Three electronic units in the robot's rear bay need a common carrier that can be wired on the bench and dropped in as one. It lies on two cross bars, 20 mm wide and 57 mm apart, each with M5 threads at y ±80.

With x forward from the rear bar and y left: the drive controller (70 × 100 mm, 450 g) sits at x -34 with M4 screws at y ±58. The radio (50 × 82 mm) sits at x 33 with M4 screws at y -60 and 36. The control board (95 × 148 mm) is centred on x 115, y -28, with six M3 supports at ±42.5 along x and at -69, 0 and 69 along y. Cables come up from below at the front left. Ledges 230 mm apart limit the width on the way in; the bay runs from x -90 to 175. Behind x -8 it is roofed, 71 mm above the bars, so the carrier is lowered ahead of its place and slid back, before the deck closes the bay's front. 25 a year, inside a closed hull with splash-filtered vents.

The bars hold the sheet near its middle only: it overhangs the rear one by 62 mm under the controller and the front one by 103 mm under the control board. A flat 2 mm sheet of 5052-H32 is still enough and needs no folding. If board and overhang weigh 0.4 kg, a jolt of 10 g puts 40 N about 50 mm out from the front bar, and the 158 mm wide section there bears 40 × 50 / (158 × 2² / 6) = 19 MPa, against a yield strength of about 160 MPa. It is laser-cut and left bare, as it stays dry.

It measures 242 × 216 mm, which passes between the ledges with 7 mm a side and reaches under all three units. The front left corner is cut away, 101 × 58 mm, beside the control board, so cables rise there without crossing a unit.

All the units' fixings are pressed into the sheet: 5.4 mm holes take M4 clinch nuts for controller and radio, 4.2 mm holes take the board's standoffs. Nobody then has to hold a nut under the tray. Four 6 mm holes for the M5 screws give some play to meet threads in two separately welded bars.

The part in CadQuery (millimetres):

```python
"""Electronics tray. Its open corner lets the cables down into the hull.
x = 0 lies 360 mm ahead of the rear bar's middle; z = 0 is the underside, which rests on the bars."""

import cadquery as cq

COVER_T = 2
TRAY_X = (-432, -190)
TRAY_HALF = 108
TRAY_BARS = (-360, -303)
TRAY_SCREW_Y = 80
STANDOFF_D = 4.2
BOARD_HOLES = [(x, y) for x in (-42.5, 42.5) for y in (-69, 0, 69)]
CONTROL_AT = (-245, -28)
DRIVER_AT = (-394, 0)
RADIO_AT = (-327, -12)
DRIVER_EARS, RADIO_EARS = ([(0, -y), (0, y)] for y in (58, 48))
CLINCH_HOLE = {3: 4.2, 4: 5.4}
SIDES = (1, -1)  # left, right


def shifted(points, origin):
    return [(origin[0] + x, origin[1] + y) for x, y in points]


rear, front = TRAY_X
tray = (
    cq.Workplane("XY")
    .polyline([(rear, -TRAY_HALF), (front, -TRAY_HALF), (front, 50), (-291, 50), (-291, TRAY_HALF), (rear, TRAY_HALF)])
    .close()
    .extrude(COVER_T)
)
tray = tray.edges("|Z exc (<Y or >Y)").fillet(4)
tray = tray.edges("|Z and (<Y or >Y)").fillet(8)
tray = (
    tray.faces(">Z")
    .workplane(origin=(0, 0, 0))
    .pushPoints([(x, s * TRAY_SCREW_Y) for x in TRAY_BARS for s in SIDES])
    .hole(6)
    .pushPoints(shifted(BOARD_HOLES, CONTROL_AT))
    .hole(STANDOFF_D)
    .pushPoints(shifted(DRIVER_EARS, DRIVER_AT) + shifted(RADIO_EARS, RADIO_AT))
    .hole(CLINCH_HOLE[4])
)

result = tray
```
